The steered wheel of a driverless truck is turned by a large gear; you design the pinion that drives it.

- Gear: module 3, 84 teeth, pressure angle 20°, 18.5 wide, 300 HB; its nearer face lies 1.5 short of the shaft's shoulder
- Centre distance: 153
- Shaft: 19.98 diameter, seat 20.5 long up to a shoulder, with a parallel key 6 wide and 18 long; a washer and screw clamp the free end
- Torque: 46 N m rated, 92 N m peak, in both directions

The wheel steers back and forth all day, so the pinion's teeth meet far more often than the gear's. Grease only, no oil bath. 300 a year.

Centre distance and module leave one answer: 2 x 153 / 3 - 84 = 18 teeth. That is also just enough to avoid undercut at 20°.

The pinion turns 4.7 times for each turn of the gear, so its flanks must be the harder ones. I use 16MnCr5, turned, broached and hobbed, then case-hardened, with the bore ground last to remove distortion. At 46 N m the tooth force is 46 / 0.027 = 1.7 kN, which bends the tooth at about 100 MPa, and twice that at the peak.

The length is 21. That covers the gear's 18.5 with some to spare at both ends, and stands 0.5 past the shaft's seat, so the washer clamps the pinion and not the shaft. The keyway is 6 wide and 2.8 deep, with 10 mm of steel left to the tooth roots. The teeth are 0.15 thinner than nominal, for backlash.

The model, in build123d:

```python
"""Steering pinion."""

import math
from build123d import *

MODULE = 3
PINION_TEETH = 18
BACKLASH = 0.15


def sin(degrees):
    return math.sin(math.radians(degrees))


def cos(degrees):
    return math.cos(math.radians(degrees))


def block(x0, x1, y0, y1, z0, z1):
    return Solid.make_box(x1 - x0, y1 - y0, z1 - z0, Plane((x0, y0, z0)))


def gear_outline(teeth):
    """Involute teeth of 20 degrees, one of them on +x."""
    pitch = MODULE * teeth / 2
    base, tip, root = pitch * cos(20), pitch + MODULE, pitch - 1.25 * MODULE
    involute = lambda r: math.tan(math.acos(base / r)) - math.acos(base / r)
    half = lambda r: math.degrees((math.pi * MODULE / 2 - BACKLASH) / (2 * pitch) + involute(pitch) - involute(max(r, base)))
    start = max(base, root + 0.3 * MODULE)
    radii = [start + (tip - start) * f for f in (0, 0.12, 0.35, 0.65, 1)]
    at = lambda r, angle: (r * cos(angle), r * sin(angle))
    foot, edges = half(start) + math.degrees(0.27 * MODULE / root), []
    for k in range(teeth):
        mid, following = 360 * k / teeth, 360 * (k + 1) / teeth
        rising, falling = (Edge.make_spline([at(r, mid + s * half(r)) for r in radii]) for s in (-1, 1))
        edges += [Edge.make_tangent_arc(rising @ 0, -(rising % 0), at(root, mid - foot)), rising, Edge.make_three_point_arc(rising @ 1, at(tip, mid), falling @ 1), falling,
                  Edge.make_tangent_arc(falling @ 0, -(falling % 0), at(root, mid + foot)), Edge.make_line(at(root, mid + foot), at(root, following - foot))]
    face = Face(Wire(edges))
    return face if face.normal_at().Z > 0 else -face


with BuildPart() as pinion:
    extrude(gear_outline(PINION_TEETH), 21)
    Hole(20 / 2)
    add(block(0, 12.8, -3, 3, 0, 21), mode=Mode.SUBTRACT)  # DIN 6885 keyway

result = pinion.part
```
